The base is the backbone of a closed, screw-driven slide for cleanrooms. Datum: motor end x = 0, centreline y = 0, underside z = 0; end plates seat at x = 0 and 667.

- Guide rails: 12 wide, 600 long from x = 31, at y = ±32 on z = 24; M3 every 25 from x = 43.5. The -y rail sets the line, within ±0.03 of the pin holes; the other needs 0.2 of side room.
- Bearing blocks, also on z = 24, y = ±32.5: M5 at x = 5, 19 and 653; 4 mm pins at x = 12 and 661.5.
- The carriage's keel, 37 wide, runs down to z = 16; the blocks' bellies are 38 wide. The ball nut's flange travels with the keel: 48 across, centred at z = 35, with flats at top and bottom 40 apart, so it runs down to z = 15.
- Bed: twelve M5 on 100 x 80; two 5 mm dowels 400 apart.
- End plates: at x = 0, M5 at (±40, 6.5) and (±42, 19.5); at x = 667, M4 at (±40, 6.5) and (-42, 19.5).
- Side covers: 2.5 thick, flush at y = ±50; M3 at z = 22, 90 and 270 each way from mid-length.
- A sensor rail hangs on M3 nuts at z = 10.
- Crash load: 3.6 kN a guide block.
- 300 a year.

Seats, trough, rebates and slots can all run the full length, so the base is a 6063-T6 extrusion, and at 300 a year the die pays. Only the underside, rail seats, shoulders and ends are milled.

A trough with its floor at z = 13 clears the keel by 3 mm and the nut's flange by 2 mm. Six closed chambers take out weight. Above the uppermost two a 7.5 mm ledge carries the rails, so the M3, M5 and pin holes go straight through. Under 3.6 kN, the ledge spans 10 mm over some 39 mm of length, or 33 mm without two M3 holes: 3,600 x 10/8 over 33 x 7.5²/6 gives about 15 MPa.

A shoulder 1.5 mm high locates the -y rail; the opposite one is cut back 0.2 mm. The middle of the underside is relieved by 0.6 mm, so the base stands on two outer bands, where its bed screws are. T-slots along both sides take the M3 nuts anywhere, and rebates 2.5 mm deep bring the side covers flush.

The model, in build123d:

```python
"""Base."""

from build123d import *

LENGTH = 667  # base, side covers and sensor rail
WIDTH = 100
HALF = WIDTH / 2
G38 = 16.66  # G3/8, ISO 228
PITCH = {3: 0.5, 4: 0.7, 5: 0.8, 12: 1, G38: 1.337}
TAP_DRILL = {3: 2.5, 4: 3.3, 5: 4.2, G38: 15.25}
RUN_OUT = 3  # pitches drilled past a blind thread
DOWEL_D = 4
PRESS = 0.03  # comes off each hole that a pin is pressed into
DOWEL_DEPTH = 7


def pair(x, y):
    return [(x, -y), (x, y)]


def shifted(places, du, dv=0):
    return [(u + du, v + dv) for u, v in places]


RAIL_L = 600
RAIL_W = 12
RAIL_X = 31
RAIL_Y = 32
RAIL_PITCH = 25
RAIL_HOLES = 24
RAIL_END = (RAIL_L - (RAIL_HOLES - 1) * RAIL_PITCH) / 2
RAIL_SCREWS = [(RAIL_X + RAIL_END + k * RAIL_PITCH, y) for y in (-RAIL_Y, RAIL_Y) for k in range(RAIL_HOLES)]
RAIL_FLOAT = 0.2  # the -y rail lies against its shoulder; the +y rail has this room, and is lined up by the carriage
SEAT_Z = 24  # milled seat of rails and bearing blocks
SHOULDER_Y, SHOULDER_Z = RAIL_Y + RAIL_W / 2, 25.5
TROUGH_Y, TROUGH_FLOOR_Y, TROUGH_Z, TROUGH_KNEE_Z = 24, 20, 13, 19
RELIEF_Y, RELIEF_H = 20, 0.6  # the base stands on its two outer bands
LAP_Z, SIDE_WALL = 16, 2.5  # rebate for the side covers
SIDE_SLOT_Z, SIDE_SLOT = 10, (3.4, 1.5, 5.8, 4.8)  # T-slot for M3 nuts: mouth, lip, width, depth
CHAMBERS = [(2, 19.5, 4.5, 9.5), (23, 34, 3, 7.5), (26, 36, 10.5, 16.5)]  # y0, y1, z0, z1
LEDGE = SEAT_Z - CHAMBERS[-1][3]
FOOT_SCREW_Y, FOOT_PITCH, FOOT_THREAD = 40, 100, 10  # machine face: twelve M5 on 100 x 80, and two 5 H7 dowel holes 400 apart
FOOT_SCREWS = [place for k in range(6) for place in pair(LENGTH / 2 + (k - 2.5) * FOOT_PITCH, FOOT_SCREW_Y)]
FOOT_DOWELS, FOOT_DOWEL_D = [(LENGTH / 2 + k * FOOT_PITCH, -FOOT_SCREW_Y) for k in (-2, 2)], 5
DIE_R = 0.4  # least corner of an extrusion
LOW_PORTS, HIGH_PORTS = [(-40, 6.5), (40, 6.5)], [(-42, 19.5), (42, 19.5)]  # y, z of the end screws
PORT_THREAD = 13
SIDE_SCREW_Z, SIDE_SCREW_PITCH, SIDE_THREAD = 22, 180, 6.5
SIDE_SCREW_X = [(k - 1.5) * SIDE_SCREW_PITCH for k in range(4)]  # from the middle
BODY_EARTH = HIGH_PORTS[:1]
FIXED_L, FAR_L = 24, 19  # from the base's ends
BLOCK_SCREW_Y = 32.5
FIXED_SCREWS = pair(5, BLOCK_SCREW_Y) + pair(FIXED_L - 5, BLOCK_SCREW_Y)
FIXED_DOWELS = pair(FIXED_L / 2, BLOCK_SCREW_Y)
FAR_SCREWS, FAR_DOWELS = pair(5, BLOCK_SCREW_Y), pair(FAR_L - 5.5, BLOCK_SCREW_Y)
FAR_X = LENGTH - FAR_L
BLOCK_SCREWS, BLOCK_DOWELS = FIXED_SCREWS + shifted(FAR_SCREWS, FAR_X), FIXED_DOWELS + shifted(FAR_DOWELS, FAR_X)
UP, DOWN, AHEAD, BACK, LEFT, RIGHT = (0, 0, 1), (0, 0, -1), (1, 0, 0), (-1, 0, 0), (0, 1, 0), (0, -1, 0)


def facing(way, point):
    """A place whose z points that way: out of the face that a hole or screw goes into."""
    return Location(Plane(origin=point, x_dir=LEFT if way[0] else AHEAD, z_dir=way))


def on_x(x, way, places):
    return [facing(way, (x, y, z)) for y, z in places]


def on_y(y, way, places):
    return [facing(way, (x, y, z)) for x, z in places]


def on_z(z, way, places):
    return [facing(way, (x, y, z)) for x, y in places]


def rounded(corners):
    """A sketch through corners (u, v) or (u, v, radius)."""
    with BuildSketch() as sketch:
        Polygon(*[c[:2] for c in corners], align=None)
        for radius in sorted({c[2] for c in corners if len(c) > 2 and c[2]}):
            fillet([sketch.vertices().sort_by_distance((*c[:2], 0))[0] for c in corners if c[2:] == (radius,)], radius)
    return sketch.sketch


def both_sides(half):
    """A right half's corners, followed by their mirror image."""
    return half + [(-u, *rest) for u, *rest in reversed(half)]


def turned(profile):
    """A solid of revolution about z through (diameter, z)."""
    with BuildPart() as solid:
        with BuildSketch(Plane.XZ):
            Polygon(*[(d / 2, z) for d, z in profile], align=None)
        revolve(axis=Axis.Z)
    return solid.part


def drill_depth(size, thread):
    return thread + RUN_OUT * PITCH[size]


def tapped(size, thread):
    """A blind thread with its drilled run-out."""
    deep = drill_depth(size, thread)
    return turned([(0, 0), (size, 0), (size, -thread), (TAP_DRILL[size], -thread), (TAP_DRILL[size], -deep), (0, -deep)])


def bored(d, depth, lead=0):
    """A plain hole, with a lead-in at its mouth."""
    mouth = [(d + 2 * lead, 0), (d, -lead)] if lead else [(d, 0)]
    return turned([(0, 0), *mouth, (d, -depth), (0, -depth)])


def cut(tool, places):
    with Locations(*places):
        add(tool, mode=Mode.SUBTRACT)


def base_section(stock=0):
    """Outline and chambers of the base; the extrusion carries stock on the underside, the seats and the shoulders."""
    r, edge = DIE_R, DIE_R if stock else 0
    mouth, lip, wide, deep = SIDE_SLOT
    side = [(-mouth / 2, 0), (-mouth / 2, lip), (-wide / 2, lip), (-wide / 2, deep)]
    side = [(HALF - v, SIDE_SLOT_Z + u, r) for u, v in both_sides(side)]
    half = [(RELIEF_Y, RELIEF_H, r), (RELIEF_Y, -stock, edge), (HALF, -stock, edge), *side, (HALF, LAP_Z, r),
            (HALF - SIDE_WALL, LAP_Z, r), (HALF - SIDE_WALL, SHOULDER_Z, r), (SHOULDER_Y - stock, SHOULDER_Z, edge),
            (SHOULDER_Y - stock, SEAT_Z + stock, edge), (TROUGH_Y, SEAT_Z + stock, edge), (TROUGH_Y, TROUGH_KNEE_Z, 3), (TROUGH_FLOOR_Y, TROUGH_Z, 3)]
    with BuildSketch() as section:
        add(rounded(both_sides(half)))
        for y0, y1, z0, z1 in CHAMBERS:
            with Locations(((y0 + y1) / 2, (z0 + z1) / 2), (-(y0 + y1) / 2, (z0 + z1) / 2)):
                RectangleRounded(y1 - y0, z1 - z0, 1, mode=Mode.SUBTRACT)
    return section.sketch


with BuildPart() as base:
    with BuildSketch(Plane.YZ):
        add(base_section())
    extrude(amount=LENGTH)
    with Locations((0, SHOULDER_Y, SEAT_Z)):
        Box(LENGTH, RAIL_FLOAT, SHOULDER_Z - SEAT_Z, align=Align.MIN, mode=Mode.SUBTRACT)
    cut(bored(3, LEDGE), on_z(SEAT_Z, UP, RAIL_SCREWS))  # tapped through the ledge
    cut(bored(5, LEDGE), on_z(SEAT_Z, UP, BLOCK_SCREWS))
    cut(bored(DOWEL_D - PRESS, LEDGE, 0.3), on_z(SEAT_Z, UP, BLOCK_DOWELS))
    cut(tapped(5, FOOT_THREAD), on_z(0, DOWN, FOOT_SCREWS))
    cut(bored(FOOT_DOWEL_D, DOWEL_DEPTH, 0.3), on_z(0, DOWN, FOOT_DOWELS))
    cut(tapped(5, PORT_THREAD), on_x(0, BACK, LOW_PORTS + HIGH_PORTS))
    cut(tapped(4, PORT_THREAD), on_x(LENGTH, AHEAD, LOW_PORTS + BODY_EARTH))
    side = [(LENGTH / 2 + x, SIDE_SCREW_Z) for x in SIDE_SCREW_X]
    cut(tapped(3, SIDE_THREAD), on_y(HALF - SIDE_WALL, LEFT, side) + on_y(SIDE_WALL - HALF, RIGHT, side))

result = base.part
```
